- One part for both ends of a finger-driven slide: it closes the rail and carries the lead screw, axis 14 mm above the base.
- Rail, from its end face: 27 wide; channel 24.2, floor ridge 4 high, lips' undersides at 7.8, opening 18. Two M2.5 threads 5 in, 5 either side of centre, reached from above beside the 5 mm screw.
- At either end it takes a knurled plastic bush, 7.9 diameter and 4.5 long, from 2 to 6.5 outside the rail's end.
- At the far end it also takes a loose thrust washer, 8 x 1.7, on the rail side. Washer and bush push towards each other, on faces 1.5 apart, with up to 100 N.
- The carriage stops against it 10 mm inside the rail, also with 100 N.
- Some hosts add M3 screws through its foot, 8.5 either side of centre.
- Quantity: 10,000 a year.

Ten thousand a year with pockets on several sides suits moulding. PA6-GF30 is stiff enough to hold a screw's thrust.

A wall 1.5 mm thick with a 5.8 mm hole stands between bush seat and washer recess, so thrust presses on solid plastic both ways. Over the washer's 24 mm², 100 N is about 4 MPa. The seat is 7.8 mm, tight on the bush; the recess is 8.5 mm, loose on the washer.

The 10 mm nose is 23.9 mm wide, for a slip fit in the channel, and its end is the carriage's stop. Two sloping gussets, 1.4 mm thick, tie it to the body. Its screws clamp through brass sleeves in 4 mm holes, since bare nylon would creep under them.

Each ear has a pocket for an M3 head, over a 1.5 mm floor with a 3.6 mm hole. A slot above lets the key in. A cored hollow in the outer face thins the block below the screw.

The part in build123d (millimetres):

```python
"""End support. The origin is on the base, in the face that meets the rail's end; the nose points to -x."""

from math import radians, tan
from build123d import *

DRAFT = 0.6  # degrees, on all mouldings
SLOPE = tan(radians(DRAFT))
STOCK = 0.3  # the nose's sole is drawn twice this too low, then cut flat at the ridge's height
PLAY = 0.15  # on each side of a moulding in its guide; the mould strays 0.1 and the extrusion 0.15 in all
AXIS_Z = 14  # screw centre above the base
RAIL_W, RAIL_H = 27, 9
RAIL_WALL = 1.4
LIP_GAP, LIP_T = 18, 1.2
RIDGE_Z = 4
RIDGE_FOOT_W = 17.6
CHANNEL_W, LIP_Z = RAIL_W - 2 * RAIL_WALL, RAIL_H - LIP_T
SUPPORT_T, SUPPORT_W, SUPPORT_H = 10, 27, 20.5
EAR_SLOT_W, FOOT_HOLE_Y, FOOT_HOLE_D = 3.8, 8.5, 3.6
POCKET_WALL, POCKET_FLOOR, POCKET_TOP, POCKET_Y = 1, 1.5, 10.5, 5.6
NOSE_L, NOSE_CHAMFER = 10, 0.5
DECK_Z = 5.2  # underside of the nose's side edges, and foot of the web under the boss
NOSE_W, NOSE_TOP = CHANNEL_W - 2 * PLAY, LIP_Z - 0.2  # a slip fit under the lips
GUSSET_Y, GUSSET_T, GUSSET_TOP, GUSSET_TIP, GUSSET_R = LIP_GAP / 2 - PLAY, 1.4, 16.5, 8.5, 0.2
NOSE_SCREW_X, NOSE_SCREW_Y = 5, 5  # two from above in each nose; their heads pass beside the lead screw
LIMITER_D = 4
LIMITER_L = 2.5
NOSE_FLOOR = RIDGE_Z + LIMITER_L + NOSE_SCREW_X * SLOPE  # level with the sleeves
BOSS_D, BOSS_L = 12.9, 2  # round the lead screw, between the gussets
PASSAGE_D, RECESS_D = 5.8, 9
SEAT_D, SEAT_X, SEAT_L = 7.8, 2, 4.5  # as moulded, for a bush
THRUST_WALL, THRUST_RECESS_D = 1.5, 8.5
CORING_W, CORING_Z, CORING_H, CORING_FLOOR = 7, 2, 4.5, 2.5
TONGUE_L = 17  # only how far the cutting shapes run, past the nose's end
ABOVE = (Align.CENTER, Align.CENTER, Align.MIN)


def both_sides(half):
    """A symmetric outline from its right half."""
    return [*half, *[(-p[0], *p[1:]) for p in reversed(half)]]


def nearest(sketch, points):
    """The sketch's corners at these points and at their mirror images."""
    return [sketch.vertices().sort_by_distance((x, y, 0))[0] for x, y in both_sides(points)]


def across(x):
    """The plane across the rail at x, with its origin on the screw's axis."""
    return Plane((x, 0, AXIS_Z), x_dir=(0, 1, 0), z_dir=(1, 0, 0))


def nose_screws(x):
    return [(x, -NOSE_SCREW_Y), (x, NOSE_SCREW_Y)]


def nose(way, length, draft, gusset_t, root_r):
    """The plate that slides in under the rail's lips, and its two gussets; it points along way * x. Its sole is still to be made flat."""
    sole = RIDGE_Z - 2 * STOCK
    plate = [(RIDGE_FOOT_W / 2, sole), (RIDGE_FOOT_W / 2 + NOSE_CHAMFER, DECK_Z), (NOSE_W / 2, DECK_Z), (NOSE_W / 2, NOSE_TOP - NOSE_CHAMFER), (NOSE_W / 2 - NOSE_CHAMFER, NOSE_TOP)]
    gusset = [(GUSSET_Y, NOSE_TOP), (GUSSET_Y, GUSSET_TOP + 1), (GUSSET_Y - gusset_t, GUSSET_TOP + 1), (GUSSET_Y - gusset_t, NOSE_FLOOR)]
    with BuildPart() as part:
        with BuildSketch(Plane.YZ) as section:
            Polygon(*both_sides(plate + gusset), align=None)
            fillet(nearest(section, gusset[-1:]), root_r)
        extrude(amount=way * length, taper=draft)
        # Lead-in on the nose's corners, and under the sole's end
        tip, side = way * length, NOSE_W / 2
        with BuildSketch():
            Polygon((tip, side - 2 * NOSE_CHAMFER), (tip, side), (tip - way * 3 * NOSE_CHAMFER, side), align=None)
            mirror(about=Plane.XZ)
        extrude(amount=RAIL_H, dir=(0, 0, 1), mode=Mode.SUBTRACT)
        rise = RIDGE_Z + NOSE_CHAMFER
        with BuildSketch(Plane.XZ):
            Polygon((way * (NOSE_L - rise), 0), (way * NOSE_L, rise), (way * (NOSE_L + 1), rise + NOSE_CHAMFER), (way * (TONGUE_L + 1), DECK_Z), (way * (TONGUE_L + 1), 0), align=None)
            Polygon((0, GUSSET_TOP), (way * NOSE_L, GUSSET_TIP), (way * TONGUE_L, GUSSET_TIP), (way * TONGUE_L, SUPPORT_H), (0, SUPPORT_H), align=None)
        extrude(amount=RAIL_W, both=True, mode=Mode.SUBTRACT)
    return part.part


mouth = Plane((SUPPORT_T / 2, SUPPORT_W / 2, 0), x_dir=(1, 0, 0), z_dir=(0, -1, 0))
with BuildPart() as part:
    with BuildSketch(Plane.XZ):
        Polygon((0, 0), (SUPPORT_T, 0), (SUPPORT_T, SUPPORT_H - SUPPORT_T * SLOPE), (0, SUPPORT_H), align=None)
    extrude(amount=SUPPORT_W / 2, both=True)
    # Pockets for the heads of two M3 foot screws, and slots over them for the key
    with BuildSketch(mouth):
        with Locations((0, (POCKET_FLOOR + POCKET_TOP) / 2)):
            RectangleRounded(SUPPORT_T - 2 * POCKET_WALL, POCKET_TOP - POCKET_FLOOR, 0.6)
    pocket = extrude(amount=SUPPORT_W / 2 - POCKET_Y, taper=DRAFT, mode=Mode.PRIVATE)
    flare = (SUPPORT_W / 2 - FOOT_HOLE_Y) * SLOPE
    with BuildSketch(Plane((SUPPORT_T / 2, 0, POCKET_TOP - 1))):
        with BuildLine():
            Polyline((EAR_SLOT_W / 2, FOOT_HOLE_Y), (EAR_SLOT_W / 2 + flare, SUPPORT_W / 2), (-EAR_SLOT_W / 2 - flare, SUPPORT_W / 2), (-EAR_SLOT_W / 2, FOOT_HOLE_Y))
            ThreePointArc((-EAR_SLOT_W / 2, FOOT_HOLE_Y), (0, FOOT_HOLE_Y - EAR_SLOT_W / 2), (EAR_SLOT_W / 2, FOOT_HOLE_Y))
        make_face()
    slot = extrude(amount=SUPPORT_H, dir=(0, 0, 1), mode=Mode.PRIVATE)
    add([pocket, slot], mode=Mode.SUBTRACT)
    mirror([pocket, slot], about=Plane.XZ, mode=Mode.SUBTRACT)
    with Locations((SUPPORT_T / 2, FOOT_HOLE_Y, 0), (SUPPORT_T / 2, -FOOT_HOLE_Y, 0)):
        Cylinder(FOOT_HOLE_D / 2, POCKET_FLOOR + 1, align=ABOVE, mode=Mode.SUBTRACT)
    # Nose, with a flat sole and holes for the sleeves, and the boss between its gussets
    add(nose(-1, NOSE_L, DRAFT, GUSSET_T, GUSSET_R))
    Box(NOSE_L, RAIL_W, RIDGE_Z, align=(Align.MAX, Align.CENTER, Align.MIN), mode=Mode.SUBTRACT)
    with Locations(*[(x, y, RIDGE_Z) for x, y in nose_screws(-NOSE_SCREW_X)]):
        Cylinder(LIMITER_D / 2, LIMITER_L + 1, align=ABOVE, mode=Mode.SUBTRACT)
    with BuildSketch(across(0)):
        Circle(BOSS_D / 2)
        Rectangle(2 * GUSSET_Y - GUSSET_T, AXIS_Z - DECK_Z, align=(Align.CENTER, Align.MAX))
    extrude(amount=-BOSS_L, taper=DRAFT)
    # Outer recess, bush seat, passage through the wall, and the thrust washer's recess
    mouth_x, wall_x = SEAT_X + SEAT_L, SEAT_X - THRUST_WALL
    with BuildSketch(Plane.XY.offset(AXIS_Z)):
        Polygon((-BOSS_L, 0), (SUPPORT_T, 0), (SUPPORT_T, RECESS_D / 2 + (SUPPORT_T - mouth_x) * SLOPE), (mouth_x + (RECESS_D - SEAT_D) / 2, RECESS_D / 2),
                (mouth_x, SEAT_D / 2), (SEAT_X, SEAT_D / 2), (SEAT_X, PASSAGE_D / 2), (wall_x, PASSAGE_D / 2 + THRUST_WALL * SLOPE),
                (wall_x, THRUST_RECESS_D / 2), (-BOSS_L, THRUST_RECESS_D / 2 + (wall_x + BOSS_L) * SLOPE), align=None)
    revolve(axis=Axis((0, 0, AXIS_Z), (1, 0, 0)), mode=Mode.SUBTRACT)
    with BuildSketch(Plane.YZ.offset(SUPPORT_T)):
        with Locations((0, CORING_Z + CORING_H / 2)):
            RectangleRounded(CORING_W, CORING_H, 1)
    extrude(amount=CORING_FLOOR - SUPPORT_T, taper=DRAFT, mode=Mode.SUBTRACT)

result = part.part
```
